Wanted: 1,500 liners a year that keep a rubber seal ring in place in the bore of a knife gate valve. The datum is the ring's back face, and the flow runs away from the blade.

- The ring has a bore of 80.6 mm and reaches 8 mm upstream of the datum.
- The blade slides past 6.8 mm upstream of the datum and must not touch the liner.
- Downstream of the datum the body is bored 82.2 mm. From 11.7 to 13.9 mm it narrows to 80 mm in a cone.
- The pipe is 78 mm inside and should not be narrowed.
- The liner goes in by hand through the inlet, which is bored 83 mm, past the ring, and comes out with simple tools.
- Pulp with sand, 10 bar, 80 °C.

Between the 78 mm pipe and the ring there is room only for a thin wall, so this is a 316 liner turned from tube in one holding and parted off. Its bore is 78 mm, level with the pipe.

Inside the ring it measures 81 mm, a wall of 1.5 mm that presses lightly on the rubber and backs it. Behind the ring it steps up to 82 mm. This 0.5 mm barb snaps past the rubber and keeps the liner from sliding back, without screws.

The last 2 mm taper to 80 mm. That nose leads through the 80.6 mm ring, then rests on the body's cone, where the flow holds it. A drift on the nose drives it out again. The liner is 20 mm long, and its upstream end stays 0.7 mm short of the blade.

The part in CadQuery (millimetres):

```python
"""Seat retainer. A thin liner, pushed in by hand through the inlet until its barb snaps behind the seat. The flow holds its nose
on the body's cone; a drift on the nose takes it out again.

z runs with the flow from the liner's upstream end, so the ring's back face is at z = 6.1. SEAT_Z and RETAINER_Z give
that face and that end as measured from the valve's middle plane."""

import cadquery as cq

BORE = 80
SEAT_Z = 9.8
RETAINER_BORE = 78
RETAINER_D = 81
BARB_D = 82
RETAINER_Z, RETAINER_L, RETAINER_NOSE = 3.7, 20, 2


def turned(*points):
    """A solid of revolution about z, from its section as (diameter, z)."""
    return (
        cq.Workplane("XZ")
        .polyline([(d / 2, z) for d, z in points])
        .close()
        .revolve(360, (0, 0, 0), (0, 1, 0))
    )


barb = SEAT_Z - RETAINER_Z

result = turned(
    (RETAINER_BORE, 0),
    (RETAINER_D, 0),
    (RETAINER_D, barb),
    (BARB_D, barb),
    (BARB_D, RETAINER_L - RETAINER_NOSE),
    (BORE, RETAINER_L),
    (RETAINER_BORE, RETAINER_L),
)
```
